- Covers a battery's metal guard on a forearm pad and holds it there while the wearer climbs.
- Guard: a box tube lying across the arm, 44 mm long, 35 mm wide, 15 mm high. Its end toward the little finger must stay open, since the battery slides out there.
- Datum: middle of the guard's underside. The pad's cloth lies 0.6 mm below it, flat to 16 mm either side and then curving down at about 65 mm radius. Foam tape, 32 x 28 mm, fills the 0.6 mm and sticks the guard to the cloth, so that it doesn't slide out with the battery.
- Pad edges: 35 mm toward the thumb, 18 mm toward the elbow, 44 mm toward the wrist. All have a bound edge that can be sewn through, 5 mm deep. The binding is 0.6 mm thick, so its face is level with the guard's underside, and its roll stands 3 mm out past the pad's edge. The pad's corners are rounded at 8 mm.
- A 12 x 10 mm closing patch goes on top, centred 10 mm in from the open end.
- Load: about 40 g of guard and battery, and rubbing on rock. Pressing loads go into the guard.
- 20 a year, washable.

Three sides of the guard can be sewn down and the fourth must stay open. The cover is therefore one piece of 1 mm fabric with a roof, a wing and two skirts, laser-cut flat and folded.

The roof ends level with the open end, so it leaves the battery's way clear and gives the closing patch a firm bed. The wing slopes from the roof to the pad 29 mm from the middle, then lies along the pad's slope onto its thumb-side binding. An ear, 4 mm wide, runs on from the wing toward the wrist. The outer edge of wing and ear is trimmed to the pad's own, at 35 mm and round its corners, so the binding's roll stands 3 mm further out than the cloth. An edge that slants out to 43 mm would pass the roll by 5 mm and could catch on rock.

The skirts are 44 mm long, as long as the guard. The one toward the elbow comes down 18 mm from the middle, right on the bound edge, and is sewn there. If it stopped on the binding's face, it would have no cloth to put a seam through. So it ends in a 5 mm hem, turned out over the binding's roll and stitched through it by hand. The hem follows the roll, and its cut edge points down to the arm, because a flat one would stand out past the roll and catch on rock. The one toward the wrist has open pad in front of it and turns out into a flat 5 mm hem. The skirts fold at a 1.5 mm radius and the wing at 2 mm, so that the cloth lies close to the tube.

The part in FreeCAD (millimetres):

```python
"""Cell pouch. X points to the thumb, Y out of the pad and Z to the wrist. The middle of the guard's underside lies at (0, 22.5, 0)."""

import math
import FreeCAD as App
import Part
from FreeCAD import Vector

FOLD_R = 1.5            # centre line of a sharp fold
LEAST_FLAT = 1.1        # each skirt runs so far into the roof, and the elbow's hem so far from its fold to the binding's roll
STRETCH = 0.1           # the hem toward the elbow sinks this far into the binding
PAD_Y, PAD_FLAT, PAD_R = 16.9, 16, 60
LINING_T, CORE_T, COVER_T = 1, 3, 1
PAD_T = LINING_T + CORE_T + COVER_T
ARM_EDGES = (-32, 35)
ARM_ENDS = (5, 67)
PAD_CORNER = 8
BINDING_T = 0.6
CELL_Z = 23
GUARD_W = 35
GUARD_H = 15
GUARD_L = 44
GUARD_Y = PAD_Y + PAD_T + BINDING_T + GUARD_H / 2  # level with the binding, on a bed of foam tape
POUCH_T, POUCH_FOLD_R, POUCH_FOOT, POUCH_SEAM, POUCH_HEM = 1, 2, 29, 31, 5
POUCH_EAR = 36          # its edge on the thumb side, before it is trimmed to the pad's outline
POUCH_TOP = GUARD_Y + (GUARD_H + POUCH_T) / 2
POUCH_HALF = (GUARD_W + POUCH_T) / 2 - FOLD_R  # between its two skirts


def past_rounds(rounds, offset):
    """A line past rounds (x, y, radius), offset to the left: a positive radius turns left, and the ends have none."""
    runs = []
    for (x0, y0, r0), (x1, y1, r1) in zip(rounds, rounds[1:]):
        heading = math.atan2(y1 - y0, x1 - x0) - math.asin((r1 - r0) / math.hypot(x1 - x0, y1 - y0))
        left = Vector(-math.sin(heading), math.cos(heading), 0)
        runs.append((Vector(x0, y0, 0) - left * (r0 - offset), Vector(x1, y1, 0) - left * (r1 - offset), left))
    edges = [Part.LineSegment(runs[0][0], runs[0][1]).toShape()]
    for (x, y, r), before, after in zip(rounds[1:], runs, runs[1:]):
        middle = Vector(x, y, 0) - (before[2] + after[2]).normalize() * (r - offset)
        edges.append(Part.Arc(before[1], middle, after[0]).toShape())
        edges.append(Part.LineSegment(after[0], after[1]).toShape())
    return edges, runs[0][0], runs[-1][1]


def folded(radius, *corners):
    """The rounds of a tape's centre line through corners (x, y), each rounded."""
    rounds = []
    for a, b, c in zip(*([Vector(x, y, 0) for x, y in corners[k:]] for k in range(3))):
        come, go = (b - a).normalize(), (c - b).normalize()
        centre = b + (go - come).normalize() * (radius / math.cos(come.getAngle(go) / 2))
        rounds.append((centre.x, centre.y, math.copysign(radius, come.cross(go).z)))
    return [(*corners[0], 0), *rounds, (*corners[-1], 0)]


def tape(rounds, width, thick):
    """A tape along a path in XY, as wide as Z."""
    left, left_start, left_end = past_rounds(rounds, thick / 2)
    right, right_start, right_end = past_rounds(rounds, -thick / 2)
    end = Part.LineSegment(left_end, right_end).toShape()
    start = Part.LineSegment(right_start, left_start).toShape()
    section = Part.Face(Part.Wire(left + [end] + right[::-1] + [start]))
    return section.extrude(Vector(0, 0, width)).translated(Vector(0, 0, -width / 2))


SIDEWAYS = App.Placement(Vector(0, 0, 0), App.Rotation(Vector(1, 1, 1), 120))  # X to Y, Y to Z and Z to X


def pad_slope(u, height):
    """The y, for any x, of a line that touches the pad at u on either side."""
    turn = (u - PAD_FLAT) / (PAD_R + height)
    touch_x = PAD_FLAT + (PAD_R + height) * math.sin(turn)
    touch_y = PAD_Y - PAD_R + (PAD_R + height) * math.cos(turn)
    return lambda x: touch_y - (abs(x) - touch_x) * math.tan(turn)


def pouch_path():
    """From its seam on the thumb side's binding, up the guard's end and over its roof."""
    seam = pad_slope(POUCH_SEAM, PAD_T + BINDING_T + POUCH_T / 2)
    wing = lambda x: (x, seam(x))
    return folded(POUCH_FOLD_R, wing(POUCH_EAR), wing(POUCH_FOOT), (GUARD_L / 2 + POUCH_FOLD_R, POUCH_TOP), (-GUARD_L / 2, POUCH_TOP))


def skirt_paths():
    """Down the guard's two walls, each to a hem: over the binding's roll at the far end, and on the cover toward the wrist."""
    start, wall, cover = POUCH_HALF - LEAST_FLAT, POUCH_HALF + FOLD_R, PAD_Y + PAD_T
    roll, r = PAD_Y + PAD_T / 2, (PAD_T + POUCH_T) / 2 + BINDING_T - STRETCH  # the roll's centre lies right under the wall
    fold = roll + math.sqrt((r + FOLD_R) ** 2 + LEAST_FLAT ** 2 - FOLD_R ** 2)
    return [[(POUCH_TOP, -start, 0), (POUCH_TOP - FOLD_R, -POUCH_HALF, -FOLD_R), (fold, -wall - FOLD_R, FOLD_R), (roll, -wall, -r), (fold - POUCH_HEM, -wall - r, 0)],
            folded(FOLD_R, (POUCH_TOP, start), (POUCH_TOP, wall), (cover + POUCH_T / 2, wall), (cover + POUCH_T / 2, wall + POUCH_HEM))]


def pouch_corners():
    """The pouch's outline on the thumb side, in x and z from its middle: an ear runs on toward the wrist."""
    ear = ARM_ENDS[1] - CELL_Z
    return [(POUCH_EAR, -POUCH_HALF), (POUCH_EAR, ear), (POUCH_SEAM, ear), (POUCH_SEAM, POUCH_HALF)]


cover = tape(pouch_path(), 2 * (ARM_ENDS[1] - CELL_Z), POUCH_T)
skirts = [tape(path, GUARD_L, POUCH_T).transformed(SIDEWAYS.toMatrix()) for path in skirt_paths()]

corners = pouch_corners() + [(-GUARD_L, POUCH_HALF), (-GUARD_L, -POUCH_HALF)]
points = [Vector(x, 0, z) for x, z in corners]
outline = Part.Face(Part.makePolygon(points + points[:1])).extrude(Vector(0, 2 * POUCH_TOP, 0))

# the pad's outline, so that no lip stands out past it
pad = Part.makeBox(ARM_EDGES[1] - ARM_EDGES[0], 2 * POUCH_TOP, ARM_ENDS[1] - ARM_ENDS[0],
                   Vector(ARM_EDGES[0], 0, ARM_ENDS[0] - CELL_Z))
pad = pad.makeFillet(PAD_CORNER, [e for e in pad.Edges if e.BoundBox.YLength > POUCH_TOP])

pouch = cover.common(outline).common(pad).multiFuse(skirts).removeSplitter()

result = pouch
Part.show(result)
```
